An outer-rotor wheel motor needs the part that joins its magnet ring to the axle and passes on 6 N m at peak. Heights count from the inner bearing's free face.

The ring has an 87 mm bore and a 92 mm outside, and its end lies at height 11. It runs only 0.5 mm from the stator. The axle is 11.975 mm, with a 4 mm key standing 1.5 mm proud, of which 9.5 mm of straight length is usable here. An M10 nut clamps the part between the bearing's inner ring, 17.1 mm across (the outer ring starts at 17.7), and a brake hub at height 13. The windings reach height 4.5, between radius 26 and 38, and need cooling air. 1,000 a year.

With an air gap of 0.5 mm, concentricity governs. Bore and ring seat are therefore turned in one chucking, from 6061-T6, which is light and machines well. The keyway is broached afterwards.

The shape is a disc with a boss. The web is 6 mm thick and starts at height 7, so it clears the windings by 2.5 mm. Its spigot of 86.96 mm enters the ring for 4 mm and leaves room for retaining compound; a 90 mm flange stops the ring endwise. A nose of 17.2 mm touches the bearing's inner ring and not the outer one.

At 6 N m the key presses with 6 / 0.006 = 1,000 N on 1.5 x 9.5 mm, about 70 MPa, which the aluminium bears. Six 14 mm holes on a 29 mm radius lie over the windings and let air through.

CAD program (CadQuery, mm):

```python
"""Rotor hub. Z runs along the axle; height 0, the inner bearing's free face, is at z = 37."""

import cadquery as cq

EDGE = 0.3  # lead-in of small bores
AXLE_D = 12
RING_D = 92
RING_BORE = 87
RING_TO = 48
RING_SEAT = RING_BORE - 0.04
HUB_FROM = 37
HUB_TO = 50
KEY = 4


def turned(profile):
    """A solid of revolution about Z from (radius, z) corners."""
    return cq.Workplane("XZ").polyline(profile).close().revolve(360, (0, 0), (0, 1))


HUB_BORE, HUB_KEYWAY, HUB_VENTS = AXLE_D, AXLE_D / 2 + 1.8, (29, 6, 14)


def hub_profile():
    return [
        (8.6, HUB_FROM),
        (8.6, HUB_FROM + 1),
        (12, HUB_FROM + 1),
        (12, RING_TO - 4),
        (RING_SEAT / 2 - 0.5, RING_TO - 4),
        (RING_SEAT / 2, RING_TO - 3.5),
        (RING_SEAT / 2, RING_TO),
        (RING_D / 2 - 1, RING_TO),
        (RING_D / 2 - 1, HUB_TO),
    ]


bore = HUB_BORE / 2
hub = turned([*hub_profile(), (bore, HUB_TO), (bore, HUB_FROM + EDGE), (bore + EDGE, HUB_FROM)])

keyway = (
    cq.Workplane("XY", origin=(0, 0, HUB_FROM))
    .box(HUB_KEYWAY, KEY, HUB_TO - HUB_FROM, centered=(False, True, False))
)
vents = (
    cq.Workplane("XY", origin=(0, 0, HUB_TO))
    .polarArray(HUB_VENTS[0], 0, 360, HUB_VENTS[1])
    .circle(HUB_VENTS[2] / 2)
    .extrude(-6)
)

result = hub.cut(keyway).cut(vents)
```
